An air cylinder swings a tall steel flap about an upright tube. A pair of these parts, one above the rod's eye and one below, ties the cylinder's pin to the flap.
- Datum: the tube's axis. The tube is 42 mm in diameter.
- The flap's steel sheet is flat, and its inner face lies 21 mm from the axis.
- Pin: 19.95 mm in diameter, parallel to the tube, 118 mm along the flap and 18 mm to the inner side of the axis. It passes through both parts and must go in by hand.
- The cylinder gives up to 3,020 N, shared by the pair, in both directions.
- 160 a year.

The force has to reach both tube and sheet, so the lug is a flat plate that fits into the corner between them and is welded to each. One end is cut to the tube's radius and hugs 120° of it. The straight edge lies along the sheet for about 130 mm.

It is 8 mm S235. Each lug takes 1,510 N, which presses on the pin's hole with 1,510 / (20 × 8) = 9 MPa. The plate keeps 24 mm from the hole's centre to its end, with a 24 mm radius at the free corner.

The outline is laser cut, and the 20.2 mm hole is drilled for a true bore before welding. A jig pin then holds the two lugs in line, and the 0.25 mm of play absorbs what the weld pulls.

The model, in CadQuery:

```python
"""Flap lug. Drilled before welding: a jig pin keeps the two lugs in line, and the clevis pin has play for the rest."""

import cadquery as cq

TUBE_D = 42
LUG_T = 8
LUG_R = 24
LEVER = (118, -18)
PIN_D = 20
SLIP = 0.2

r, (x, y) = TUBE_D / 2, LEVER
plan = [(r / 2, r), (r / 2, -r), (x + LUG_R, y - LUG_R - 5), (x + LUG_R, r)]

part = (
    cq.Workplane("XY")
    .polyline(plan)
    .close()
    .extrude(LUG_T)
    .edges("|Z")
    .edges("<Y")
    .fillet(LUG_R)
    .cut(cq.Workplane("XY").circle(r).extrude(LUG_T))
    .cut(cq.Workplane("XY").center(x, y).circle((PIN_D + SLIP) / 2).extrude(LUG_T))
)

result = part
```
